- Closes the top of a lithium-ion pack's box in a floor robot and separates it from the circuit board above.
- Datum: robot's centre on the floor; x forward, y left, z up.
- Box: rim at z 55.4, outside x 51.2 to 93.3 and y ±69.0, inside x 53.0 to 91.5 at the rim. Parts of both long walls are missing.
- Pack: 400 g, x 53.5 to 91.0, top at z 54.7, its long edges rounded by 8 mm. A foam strip 1 mm thick, 20 by 110, lies between pack and cover.
- Two posts from the housing above end at z 57.0, at (78, 28) and (77, −17), and press the cover down.
- Board underside at z 57.5. A motor driver at (75, 61) sheds heat downward and needs 1 mm of air.
- The pack's leads rise at x 76.5 past the right end, 14 wide.
- A fall at 20 g throws the pack up with 80 N.
- Flame-retardant; 100,000 a year.

Rim and posts leave 1.6 mm, so the cover is a flat plate of that thickness, moulded in V0 PC-ABS because it lies against the pack. The posts hold it, so it needs no screws.

In a fall the foam spreads 80 N over 110 mm. With the posts alone, the longest overhang runs 38 mm beyond a post, so the moment is 80 / 110 × 38² / 2 = 525 N mm. Plate and lips together have a second moment of 35.3 mm⁴, and the lips' tips lie 3.06 mm from the neutral axis, so they see 525 × 3.06 / 35.3 = 46 MPa, about three quarters of the yield.

Held so, the cover is too limp, though. At a modulus of 2500 MPa this load would lift its right end by at least 80 / 110 × 38⁴ / (8 × 2500 × 35.3) = 2.1 mm, and the board lies only 0.5 mm above. So the cover has four pads on top, 4 by 4 mm and 0.4 high, that stop its ends against the board: two at (64, ±67), close to the board's screws at (64, ±73.8), and two at (88, ±67). The board's designer is asked to keep its underside bare over each pad, 5 by 5 mm, with no part or solder pin there. The rear two alone would hold the right end with 7 N, 8 mm behind the foam's middle; at a torsional stiffness of 54 000 N mm² that twists it by 7 × 8 × 50 / 54 000 = 0.05 rad and lifts its front corner, 30 mm away, by 1.5 mm. All four together stop the ends after 0.1 mm; the cover then rises less than 0.4 mm between its supports, and the stress falls below 20 MPa.

Two lips, 2.4 mm deep and tapered by 3°, drop inside the long walls with 0.2 mm of play. They run the full length, so they still locate the cover where parts of the walls are missing. A notch 16 mm wide lets the leads pass.

Under the driver a pocket of 6 by 6 mm, 0.8 deep, widens the air gap to 1.3 mm. The plate bulges 0.4 mm below it, so 1.2 mm of plastic remains.

CAD program (build123d, mm):

```python
"""Battery cover. It shuts the pack's box off from the main board.."""

from build123d import *

WEB = 2.6
THIN = 1.6
DRAFT = 0.5
BATTERY_X = (53.5, 91)
BATTERY_L = 133
BOX_TOP = 55.4
BRUSH_DRIVER = (75, 61)  # its place on the main board
SOCKETS = {  # the middle of each socket's mouth on the main board's edge, and the way it faces
    "laser": (58, 49.5, 180), "main brush": (58, 64, 180), "fan": (58, -48.5, 180), "lamp": (58, -62, 180), "turret": (80, 77, 90),
    "bin switch": (72.5, 77, 90), "left wheel": (94.5, 77, 90), "speaker": (108, 77, 90), "battery": (76.5, -77, -90), "right wheel": (94.5, -77, -90), "side brush": (108, -77, -90),
    "left eye": (121, 68, 45), "left cliff": (129, 60, 45), "right eye": (121, -68, -45), "right cliff": (129, -60, -45),
    "left bump": (134, 41, 0), "pads": (134, 22.5, 0), "front cliff": (134, 13.2, 0), "front eye": (134, 0, 0), "buttons": (134, -13.2, 0), "right bump": (134, -41, 0)}


def rect(x0, x1, y0, y1, r=0):
    with BuildSketch() as s:
        with Locations(((x0 + x1) / 2, (y0 + y1) / 2)):
            RectangleRounded(abs(x1 - x0), abs(y1 - y0), r) if r else Rectangle(abs(x1 - x0), abs(y1 - y0))
    return s.sketch


def oblong(w, h, at=(0, 0), r=0):
    return rect(at[0] - w / 2, at[0] + w / 2, at[1] - h / 2, at[1] + h / 2, r)


def drafted(outlines, start, end, lean=DRAFT, way="z"):
    """Outlines drawn out from start to end along an axis; they are true at start, and narrow by lean degrees."""
    plane, sign = {"z": (Plane.XY, 1), "x": (Plane.YZ, 1), "y": (Plane.XZ, -1)}[way]
    start, end, solids = sign * start, sign * end, []
    for face in (f for outline in (outlines if isinstance(outlines, list) else [outlines]) for f in outline.faces()):
        with BuildPart() as feature:
            extrude(Pos(0, 0, start) * face, abs(end - start), dir=(0, 0, end - start), clean=False)
            if lean:
                draft([f for f in feature.faces() if abs(f.normal_at().Z) < 0.5], Plane.XY.offset(start), lean if end > start else -lean)
        solids += [plane * solid for solid in feature.solids()]
    return solids


def pad(outlines, root, tip, lean=DRAFT, way="z"):
    add(drafted(outlines, root, tip, lean, way))


def pocket(outlines, mouth, floor, lean=DRAFT, way="z"):
    add(drafted(outlines, mouth, floor, lean, way), mode=Mode.SUBTRACT)


(x0, x1), end = BATTERY_X, BATTERY_L / 2 + 0.3
with BuildPart() as cover:
    pad(rect(x0 - WEB, x1 + WEB, -end - WEB, end + WEB, 1) - oblong(16, 2 * WEB, (SOCKETS["battery"][0], -end - WEB)), BOX_TOP, BOX_TOP + THIN, 0)
    pad([rect(x0 - 0.3, x0 + 0.9, -end, end), rect(x1 - 0.9, x1 + 0.3, -end, end)], BOX_TOP, BOX_TOP - 2.4, 3)  # lips that locate it in the box
    pad([oblong(4, 4, (x, y)) for x in (64, 88) for y in (-67, 67)], BOX_TOP + THIN, BOX_TOP + THIN + 0.4, 0)  # in a fall they stop its ends against the main board
    pad(oblong(9, 9, BRUSH_DRIVER), BOX_TOP, BOX_TOP - 0.4, 0)
    pocket(oblong(6, 6, BRUSH_DRIVER), BOX_TOP + THIN, BOX_TOP + 0.8, 0)  # an air gap under the brush driver's thermal vias

result = cover.part
```
